Two folding blades have to be joined to a drone motor, and this is the lower half of that joint.
Datum: rotor axis, z = 0 on the motor bell's top face.
- Bell: two M4 threads at y = ±14. A 13.95 mm shaft head, 3 mm high, stands in the centre.
- Blades: pivots at x = ±25 on 8 mm pins pressed into this part. Each pin has a head below, 10 mm across and 1 mm thick.
- Blade stack on each pin: 9.5 mm high with washers and springs. The blade root is 19 mm wide and swings 112° each way to a stop.
- A flat cap closes the top and holds the pins' upper ends. The M4 screws go through it.
- Load at 3,600 rpm: 1,100 N outwards on each blade, 88 N lift, up to 3.8 N·m.
- Wet, outdoors. 1,200 a year.

The blades' outward pull is the main load. A straight bar between the pins carries it: 6 mm thick and 20 mm wide, milled from 6061-T6. Even if this half took all 1,100 N, the 69 mm² left beside a pin hole would see 16 MPa of plain tension. The pull would then act 8.3 mm above the middle of that section, and the bending would bring its upper face to about 150 MPa in all. 6061-T6 yields at 240 MPa or more, so the bar would still hold.

Two 11 mm posts stand at y = ±14, in one piece with the bar and 9.5 mm high. They set the gap for the blade stack, so the M4 screws through them can be tightened fully without pinching the blades. They are also the stops for the folded blades.

The 14 mm centre hole fits over the shaft head, with a small lead-in. Under each pin a 10.5 mm recess, 1.2 mm deep, sinks the 1 mm head, so the hub sits flat on the bell. Where the arms of the cross meet, 3.5 mm radii let an end mill run round.

The model, in build123d:

```python
"""Prop hub."""

from build123d import *

SHAFT_HEAD = 14
BLADE_PIVOT = 25
BLADE_ROOT_T = 5
HUB_T = 6
HUB_ARM_W = 20
POST_Y = 14
POST_D = 12
PIVOT_D, PIVOT_WASHER, SPRING_GAP = 8, 1.6, 1.3  # each blade turns on a steel pin, between nylon washers that two disc springs press
PIN_HEAD = 10
PIN_SINK = 1.2
BLADE_GAP = SPRING_GAP + BLADE_ROOT_T + 2 * PIVOT_WASHER
CLEAR = {3: 3.4, 4: 4.5, 5: 5.5}
Z = Vector(0, 0, 1)
UP = (Align.CENTER, Align.CENTER, Align.MIN)


def facing(at, way):
    """A place at a point, with its z along way."""
    return Location(Plane(at, z_dir=way))


def rod(at, way, d, length, mode=Mode.ADD):
    with Locations(facing(at, way)):
        Cylinder(d / 2, length, align=UP, mode=mode)


def hole(at, way, d, depth):
    rod(at, way, d, depth, Mode.SUBTRACT)


def lead_in(at, way, d, size=0.5):
    with Locations(facing(at, way)):
        Cone(d / 2 + size, d / 2 - 0.1, size + 0.1, align=UP, mode=Mode.SUBTRACT)


def hub_outline():
    with BuildSketch() as outline:
        SlotCenterToCenter(2 * BLADE_PIVOT, HUB_ARM_W)
        SlotCenterToCenter(2 * POST_Y, POST_D, rotation=90)
        fillet([v for v in outline.vertices() if abs(v.X) < POST_D and abs(v.Y) < POST_Y - 1], 3.5)
    return outline.sketch


with BuildPart() as hub:
    extrude(hub_outline(), HUB_T)
    for y in (-POST_Y, POST_Y):
        rod((0, y, HUB_T), Z, POST_D - 1, BLADE_GAP)
        hole((0, y, 0), Z, CLEAR[4], HUB_T + BLADE_GAP)
    for x in (-BLADE_PIVOT, BLADE_PIVOT):
        hole((x, 0, 0), Z, PIVOT_D, HUB_T)
        hole((x, 0, 0), Z, PIN_HEAD + 0.5, PIN_SINK)
    hole((0, 0, 0), Z, SHAFT_HEAD, HUB_T)
    lead_in((0, 0, 0), Z, SHAFT_HEAD)

result = hub.part
```
